Design the front edge of a chest's floor, over which three drawers slide out. Measure from its top front edge at mid-length.

- The case ends stand at ±579 mm, each with a recess 6 mm deep, 50 mm from front to back and 21 mm high.
- The floor board, 21 mm thick, joins on 50 mm behind the front.
- Two uprights, 21 mm wide, stand at ±196.5 mm and reach 6 mm below the top face.
- Drawer centres are at 0 and ±393 mm. Each drawer front, 21 mm thick, stops against two blocks, 40 x 12 x 8 mm, centred 125.5 mm either side; they must stand 4 mm up.
- Base screws, 4 mm thick, come up 17 mm at ±170 and ±510 mm, 14 mm behind the front.
- Iron straps, 1 mm thick, are nailed to the front with 1.4 x 10 mm nails: at ±149, ±196.5 and ±244 mm, 12 mm below the top face, and at ±542 mm, 10.5 mm below it.

An open drawer presses on the front edge with 130 N. Wood moisture is 8 to 12%. We need 120 a year.

Every open drawer rubs on this edge, so it is cherry, harder than a softwood floor. The grain runs lengthwise. The strip is planed to 50 x 21 mm and cut 1170 mm long, which fills both end recesses.

The router cuts two housings, 21.2 mm wide and 6 deep, right across for the uprights. Six seats, 4 mm deep, take half the height of the stop blocks. Each is 47 mm long for a 40 mm block, so its 3.5 mm cutter radii lie beyond the block's square corners. The seats begin level with the back of the drawer front, which therefore stops flush.

Pilots for the base screws are 2.8 mm wide and end 3 mm under the running face. Nail pilots are 1 mm, since nails near an edge would split hard wood. The front is lacquered; the running face stays bare and is waxed.

CAD program (FreeCAD, mm):

```python
"""Sill. The bottom's hardwood front edge, on which the open drawers bear.

The origin is the lower front edge at mid-length, 21 mm below the brief's datum; y runs to the rear.
"""

import FreeCAD as App
import Part
from FreeCAD import Vector

WIDTH, BOARD = 1200, 21
BASE_H = 24
FIT, CORNER_R = 0.2, 3.5  # play in glued joints, radius of routed corners
HOUSING = 6
OUTER_FINGER = 50  # the sill from front to back, like the recesses in the ends
BASE_W, BASE_SCREW_PITCH = 28, 340
SCREW_SINK = 6
BASE_SCREW_L, BASE_SCREW_PILOT = 35, 2.8
INNER = WIDTH - 2 * BOARD
BAY_W = (INNER - 2 * BOARD) / 3
BAY_XS = [k * (BAY_W + BOARD) for k in (-1, 0, 1)]
DIVIDER_XS = [k * (BAY_W + BOARD) / 2 for k in (-1, 1)]
PLAY = 1  # across a drawer
STOP_L, STOP_W, STOP_H, STOP_IN = 40, 12, 8, 60  # two stops, let in by half, meet each front from behind
LARGE_W, LARGE_FRONT = BAY_W - PLAY, 21
SHEET = 1
BAND = 20
LEG = 66
UNDER_SILL = 2  # the lower irons end so far below the drawers' running face
NAIL_PILOT = 1
NAIL_L = 10
NAIL_FROM_END = 8
NAIL_IN, NAIL_OUT = BOARD / 2, LEG - NAIL_FROM_END
NAIL_PITCH = NAIL_OUT - NAIL_IN

STOP_PLACES = [(x + k * (LARGE_W / 2 - STOP_IN), LARGE_FRONT + STOP_W / 2) for x in BAY_XS for k in (-1, 1)]
LOWER_CAP_NAILS = [(k * (WIDTH / 2 - NAIL_OUT), NAIL_IN) for k in (-1, 1)]
TEE_NAILS = [(x + k * NAIL_PITCH, BOARD - UNDER_SILL - BAND / 2) for x in DIVIDER_XS for k in (-1, 0, 1)]

sill_l = INNER + 2 * HOUSING
sill = Part.makeBox(sill_l, OUTER_FINGER, BOARD, Vector(-sill_l / 2, 0, 0))

# housings for the dividers
housing_w = BOARD + FIT
housings = [
    Part.makeBox(housing_w, 2 * OUTER_FINGER, HOUSING, Vector(x - housing_w / 2, -OUTER_FINGER / 2, BOARD - HOUSING))
    for x in DIVIDER_XS
]

# seats for the drawer stops
seat_l, seat_w = STOP_L + 2 * CORNER_R, STOP_W + FIT
seat = Part.makeBox(seat_l, seat_w, STOP_H / 2, Vector(-seat_l / 2, -seat_w / 2, BOARD - STOP_H / 2))
upright_edges = [e for e in seat.Edges if abs(e.tangentAt(e.FirstParameter).z) > 0.5]
seat = seat.makeFillet(CORNER_R, upright_edges)
stop_seats = [seat.translated(Vector(x, y, 0)) for x, y in STOP_PLACES]

# pilot holes for the base's screws, from below
screw_pilots = [
    Part.makeCylinder(
        BASE_SCREW_PILOT / 2,
        BASE_SCREW_L + PLAY - (BASE_H - SCREW_SINK),
        Vector(k * BASE_SCREW_PITCH, BASE_W / 2, 0),
    )
    for k in (-1.5, -0.5, 0.5, 1.5)
]

# pilot holes for the irons' nails, from the front
nail_pilots = [
    Part.makeCylinder(NAIL_PILOT / 2, NAIL_L - SHEET, Vector(x, 0, z), Vector(0, 1, 0))
    for x, z in LOWER_CAP_NAILS + TEE_NAILS
]

result = sill.cut(housings + stop_seats + screw_pilots + nail_pilots)
Part.show(result)
```
